This is the outer tube of a 100 W electric heating element that warms the air in a cabinet.

- Two parallel legs pass through 8.2 mm holes, 33.4 mm apart, in a stainless steel end bracket and must stay fixed there for good. The bracket's outer face is the datum.
- Both open ends stand 8.6 mm outside the datum. Each takes a rubber seal, 6.6 mm across when free, that must be squeezed by 0.2 mm on its diameter.
- On the other side there is 179 mm of length and 61 mm of width for the closed end, which must be free to expand.
- A heating core 3.0 mm across runs along the axis in packed oxide powder. At least 1.3 mm of powder must remain round it everywhere.
- The powder is packed by reducing the tube while it is straight. Bending loosens it again.
- The surface reaches about 400 °C in damp air along the heated length. The ends with the seals stay near 95 °C.
- 3,000 a year.

The tube must stand 400 °C and damp, weld to a bracket and accept a tight bend after being rolled down. 304 stainless does all three.

The finished tube is 8 mm with a 0.8 mm wall, which gives the seals their 6.4 mm bore and leaves 1.7 mm of powder round the core. It is filled straight, reduced, annealed and only then bent.

The leg spacing sets the bend's centre-line radius at 16.7 mm. The outer wall stretches about 4 / 16.7 = 24 %, which annealed 304 can take.

Flats 0.3 mm deep are pressed into both sides of the bend to pack the powder again. They run 4 mm into each leg, then fade out. The powder there is still 1.4 mm thick.

The closed end reaches 176.1 mm from the datum and touches nothing. A 0.3 mm chamfer at each mouth leads the seals in.

The model, in FreeCAD:

```python
"""Sheath.

The origin is the centre of the bend; the bracket's outer face, the datum, is at x = 155.4.
BEND_X and MOUTH_X count from the far end of the space for the closed end, 179.4 mm from the datum.
"""

import FreeCAD as App
import Part
from FreeCAD import Vector

SHEATH_D = 8
SHEATH_WALL = 0.8
BEND_R = 16.7
BEND_X = 24
MOUTH_X = 188
PRESS_IN, PRESS_RUN = 0.3, 4  # flats pressed into the bend pack its oxide again
MOUTH_CHAMFER = 0.3


def hairpin(d, end_x):
    """A rod along the element's middle line, about the centre of the bend."""
    leg, flat = end_x - BEND_X, d / 2 - PRESS_IN
    upper = Part.makeCylinder(d / 2, leg, Vector(0, 0, BEND_R), Vector(1, 0, 0))
    lower = Part.makeCylinder(d / 2, leg, Vector(0, 0, -BEND_R), Vector(1, 0, 0))
    section = Part.Face(Part.Wire(Part.makeCircle(d / 2, Vector(0, 0, BEND_R), Vector(1, 0, 0))))
    bend = section.revolve(Vector(0, 0, 0), Vector(0, -1, 0), 180)
    rod = bend.multiFuse([upper, lower]).removeSplitter()

    reach = BEND_R + d
    profile = Part.makePolygon([
        Vector(-reach, flat, -reach),
        Vector(PRESS_RUN, flat, -reach),
        Vector(2 * PRESS_RUN, flat + 1, -reach),
        Vector(-reach, flat + 1, -reach),
        Vector(-reach, flat, -reach),
    ])
    press = Part.Face(profile).extrude(Vector(0, 0, 2 * reach))
    rod = rod.cut(press).cut(press.mirror(Vector(0, 0, 0), Vector(0, 1, 0)))
    return rod.removeSplitter()


tube = hairpin(SHEATH_D, MOUTH_X).cut(hairpin(SHEATH_D - 2 * SHEATH_WALL, MOUTH_X)).removeSplitter()
mouth_edges = [e for e in tube.Edges if e.CenterOfMass.x > MOUTH_X - BEND_X - 0.01]
sheath = tube.makeChamfer(MOUTH_CHAMFER, mouth_edges)

result = sheath
Part.show(result)
```
